Two of these, 19.3 mm apart, form the housing of a small rover's gripper. Between them, a worm on the centre-line drives two gears that carry the fingers.

Positions are from the point midway between the gears, forward and to each side:
- Gear posts, held by M3 screws: 0 and 25.5 mm.
- Front bearing block, M3 screws: 27 forward, 10 aside.
- Motor block, M3 screws: 25.5 and 33.5 back, 22 aside.
- The motor is 25 mm in diameter, lies almost midway between the plates, and runs back from 25 mm behind the gears.
- Each post is loaded with up to 40 N in the plates' plane.
- One shape must serve above and below.
- Dry indoor use, with sand dust.
- Four a year.

A flat piece with eight holes is quickest cut by laser, straight from a file. Acrylic is cheap and comes off the laser with smooth edges, so I take a 3 mm sheet of it.

The motor is thicker than the space between the plates, so it has to reach into both. A notch 27 mm wide, from the rear edge up to the motor's face, lets it. The outline is symmetrical about the centre-line, so the same piece fits above and below. It is widest, 66 mm, 14 mm behind the gears' axes, and tapers to 30 mm at the front.

All holes are 3.4 mm. At the posts, about 4.5 mm of material remains outside them. If one plate took a post's whole 40 N, the screw would press on it with 40/(3 x 3) = 4.4 MPa. Corners are rounded to 2 mm, because acrylic cracks from sharp inner ones. Two fine lines are engraved 0.3 mm deep.

The part in CadQuery (millimetres):

```python
"""Gripper plate. x points forward, and the point midway between the gears is at x = 204, y = 0."""

from math import atan2, degrees, hypot
import cadquery as cq

M3_HOLE = 3.4
BOARD_T = 3
CORNER_R = 2
MODULE = 1.5
TEETH = 26
WORM_PITCH_R = 6
GEAR_S = 204
GEAR_HALF = MODULE * TEETH / 2 + WORM_PITCH_R
PLATE_EDGE = [(166, 13.5), (166, 30), (190, 33), (212, 31), (239, 15)]
PLATE_SEAMS = [((234, -16), (201, -4)), ((201, -4), (226, 19))]
GRIP_MOTOR_S = 179
NOSE_SCREWS = (231, 10)
WRIST_S = 174.5
WRIST_SCREWS = 4
WRIST_SCREW_HALF = 22

PLATE_SCREWS = [(s, way * half) for way in (-1, 1) for s, half in ((GEAR_S, GEAR_HALF), NOSE_SCREWS)]
BLOCK_SCREWS = [(WRIST_S + step * WRIST_SCREWS, way * WRIST_SCREW_HALF) for way in (-1, 1) for step in (-1, 1)]

edge = [(GRIP_MOTOR_S, PLATE_EDGE[0][1]), *PLATE_EDGE]
part = (
    cq.Workplane("XY")
    .polyline([*edge, *((s, -half) for s, half in edge[::-1])])
    .close()
    .extrude(BOARD_T)
    .edges("|Z")
    .fillet(CORNER_R)
    .faces(">Z")
    .workplane(origin=(0, 0, 0))
    .pushPoints([*PLATE_SCREWS, *BLOCK_SCREWS])
    .hole(M3_HOLE)
)

for start, end in PLATE_SEAMS:
    dx, dy = end[0] - start[0], end[1] - start[1]
    seam = (
        cq.Workplane("XY", origin=(start[0] + dx / 2, start[1] + dy / 2, BOARD_T))
        .slot2D(hypot(dx, dy) + 0.3, 0.3, degrees(atan2(dy, dx)))
        .extrude(-0.3)
    )
    part = part.cut(seam)

result = part
```
